This fork lets a front wheel of a robotic mower trail and swivel freely, and takes a 100 N knock at the wheel's axle from any side. With the ground and the swivel's axis as datum, the wheel is 70 mm across with a 25 mm hub, on a 6 mm axle 35 mm up and 20 mm behind; a vertical 7.96 mm steel spindle with a 12 mm head under the fork joins it to bearings, whose washer rests on the fork at 92 mm. The plate round the washer has an 18 mm hole, and screw heads beside it come down to 88 mm. Wet grass and grit surround it; 60,000 a year.

A knock of 100 N, 35 mm above the ground, tries to tear the spindle out of the fork. The fork therefore grips it over 19 mm, from the crown's underside up through a 15 mm boss. The moment at mid-grip, 100 × 47.5 mm, presses on the bore with about 11 MPa, which glass-filled nylon bears. Two gussets tie the boss to the crown.

A sideways knock may land on one cheek alone: 100 N × 38 mm on a section of 40 × 4.2 mm is 32 MPa. The cheeks thin downward with the draft and leave the hub 0.3 mm on each side. The 4 mm crown clears the wheel by 3 mm.

The mould parts at the crown's top, and side pins core the 6.2 mm axle holes. The spindle's cored hole is drilled true to 7.9 mm, because a leaning spindle would tilt the wheel; the 0.06 mm of press holds it.

The model, in build123d:

```python
"""Caster fork."""

import math
from build123d import *

SUB = Mode.SUBTRACT
BASE = (Align.CENTER, Align.CENTER, Align.MIN)
CASTER_R = 35
TRAIL = 20
BRACKET_Z = 93
CROWN_Z, CHEEK_X, CHEEK_HOLE = 73, (12.4, 16.6), 6.2
FORK_BORE = 7.9


def tan(degrees):
    return math.tan(math.radians(degrees))


def both_sides(points):
    return [(side * x, *rest) for x, *rest in points for side in ((1, -1) if x else (1,))]


def rounded(width, length, radius=0, at=((0, 0),)):
    with BuildSketch() as sketch:
        with Locations(*at):
            RectangleRounded(width, length, radius) if radius else Rectangle(width, length)
    return sketch.sketch


def draw(sketch, root, tip, draft=0.5, mode=Mode.ADD):
    """Extrudes a plan sketch from the height root to the height tip, narrowing by its draft."""
    faces = [face if (face.normal_at().Z > 0) == (tip > root) else -face for face in sketch.moved(Pos(0, 0, root)).faces()]
    add([Solid.extrude_taper(face, (0, 0, tip - root), draft) if draft else Solid.extrude(face, (0, 0, tip - root)) for face in faces], mode=mode)


def pins(at, d, root, tip, draft=0.5, mode=Mode.ADD):
    """Round bosses, d across at their root and narrower toward their tip."""
    high = abs(tip - root)
    with Locations(*(Location((x, y, root), (0 if tip > root else 180, 0, 0)) for x, y in at)):
        Cone(d / 2, d / 2 - high * tan(draft), high, align=BASE, mode=mode) if draft else Cylinder(d / 2, high, align=BASE, mode=mode)


def holes(at, d, mouth, floor, draft=0):
    pins(at, d, mouth, floor, draft, SUB)


CENTRE = [(0, 0)]

(inner, outer), top, tip = CHEEK_X, CROWN_Z + 4, CASTER_R - 8
with BuildPart() as fork:
    with BuildSketch(Plane.YZ):
        with BuildLine():
            Polyline((TRAIL - 7, CASTER_R - 4), (-11, CROWN_Z - 2), (-11.2, top), (TRAIL + 9, top), (TRAIL + 8, CASTER_R))
            ThreePointArc((TRAIL + 8, CASTER_R), (TRAIL, tip), (TRAIL - 7, CASTER_R - 4))
        make_face()
    extrude(amount=outer, both=True)
    lean = (top - tip) * tan(0.6)
    with BuildSketch(Plane.XZ):
        Polygon((inner + lean, tip - 1), (outer - lean, tip - 1), (outer, top), (-outer, top), (lean - outer, tip - 1), (-inner - lean, tip - 1), (-inner, CROWN_Z), (inner, CROWN_Z), align=None)
    extrude(amount=40, both=True, mode=Mode.INTERSECT)
    pins(CENTRE, 15.6, top - 1, BRACKET_Z - 1, 1)
    with BuildPart() as gussets:
        draw(rounded(2.2, TRAIL + 4, 0, both_sides([(5, TRAIL / 2 + 4)])), top - 1, top + 9, 1)
        split(bisect_by=Plane(origin=(0, TRAIL + 6, top + 0.6), z_dir=(0, 1, 2.2)), keep=Keep.BOTTOM)
    holes(CENTRE, FORK_BORE, CROWN_Z, BRACKET_Z)
    with Locations((0, TRAIL, CASTER_R)):
        Cylinder(CHEEK_HOLE / 2, 2 * outer + 2, rotation=(0, 90, 0), mode=SUB)

result = fork.part
```
